Each actuator of an outdoor fire monitor shows its data in two places: on a flat pad, 66 mm wide, on the housing's side, and on the round end of the motor, where 94 mm across is flat. Both have four M3 threads in a rectangle of 42 x 44 mm, for button-head screws. On the pad, two more screw heads, 5.7 mm across, sit 39 mm below the centre of that rectangle. The same plate should serve both places and stay readable in sun and rain. With four on each monitor, that makes 600 a year.

One plate for both places must fit the smaller flat. At 52 x 54 mm its corners stay well within the motor's 94 mm circle, and on the pad its lower edge ends 27 mm below the centre, clear of the extra screw heads.

There are 5 mm from each hole's centre to the edge, enough to cover the screw heads. The holes are 3.4 mm, so a plate goes on even if a cast part's threads are slightly out. Corners are rounded to 3 mm, so they do not catch a sleeve or a cloth.

The plate carries no load and lies flat on metal, so 0.76 mm aluminium sheet is enough. It does not rust at the cut edges, and black paint gives the lettering a ground. Laser cutting makes outline and holes in one go and needs no tool.

CAD program (build123d, mm):

```python
"""Rating plate."""

from build123d import *

CLEAR = {3: 3.4, 4: 4.5, 5: 5.5, 6: 6.6, 8: 9, 10: 11, 12: 13.5, 16: 18}


def corners(a, b, z, plane=Plane.XY):
    return [plane.from_local_coords((i * a, j * b, z)) for i, j in ((1, 1), (-1, 1), (-1, -1), (1, -1))]


NAME_W, NAME_L, NAME_T, NAME_SCREW = 52, 54, 0.76, (21, 22)

with BuildPart() as plate:
    with BuildSketch():
        RectangleRounded(NAME_W, NAME_L, 3)
        with Locations(*corners(*NAME_SCREW, 0)):
            Circle(CLEAR[3] / 2, mode=Mode.SUBTRACT)
    extrude(amount=NAME_T)

result = plate.part
```
